- Stops a fixed wheel axle from sliding out or turning.
- Datum: the axle's centre; u points back, v up, on the flat face of the plate that the axle passes through.
- Axle: 25 mm pin that stands 10 mm out of that face. A slot 4.5 wide, starting about at the face, is milled across its rear side down to a flat at u 8.5.
- The plate has two M6 threads at u 31, v ±15.
- Room: u up to 60, v ±40, 10 mm out from the face.
- Load: at most 500 N along the axle.
- Close to the floor, with dirt and wet from cleaning.
- The axle must come out for a tyre change.
- Two per vehicle, 400 a year.

A flat plate in the slot holds the axle both ways at once. Its faces stop the pin sliding, and its straight edge against the flat stops it turning. Two M6 screws release it for a tyre change.

The slot is 4.5 wide, so 4 mm S235 goes in with 0.5 mm of play. The edge stands at u 8.7, 0.2 mm off the flat, and reaches 3.8 mm into the pin. That overlap is about 47 mm², so 500 N presses with 11 MPa.

The plate is 54 high, 12 mm beyond each screw, and its corners are rounded to 3 mm. It is laser-cut and tumbled. Zinc plating resists the wet and is thin enough to keep the fit in the slot.

The model, in CadQuery:

```python
"""Keeper. x is u and z is v, from the axle's centre; y = 0 is the middle of the keeper's thickness, 2 mm out from the face it is screwed to."""

import cadquery as cq

CLEAR = {3: 3.4, 4: 4.5, 5: 5.5, 6: 6.6, 8: 9, 10: 11, 12: 13.5, 16: 17.5}

KEEPER_T = 4
KEEPER_FLAT = 8.5
KEEPER_SCREWS = [(31, -15), (31, 15)]

left = KEEPER_FLAT + 0.2
right = KEEPER_SCREWS[0][0] + 12

plate = (
    cq.Workplane("XZ")
    .center((left + right) / 2, 0)
    .rect(right - left, 2 * 27)
    .extrude(KEEPER_T / 2, both=True)
    .edges("|Y")
    .fillet(3)
)

screw_holes = (
    cq.Workplane("XZ")
    .pushPoints(KEEPER_SCREWS)
    .circle(CLEAR[6] / 2)
    .extrude(KEEPER_T, both=True)
)

result = plate.cut(screw_holes)
```
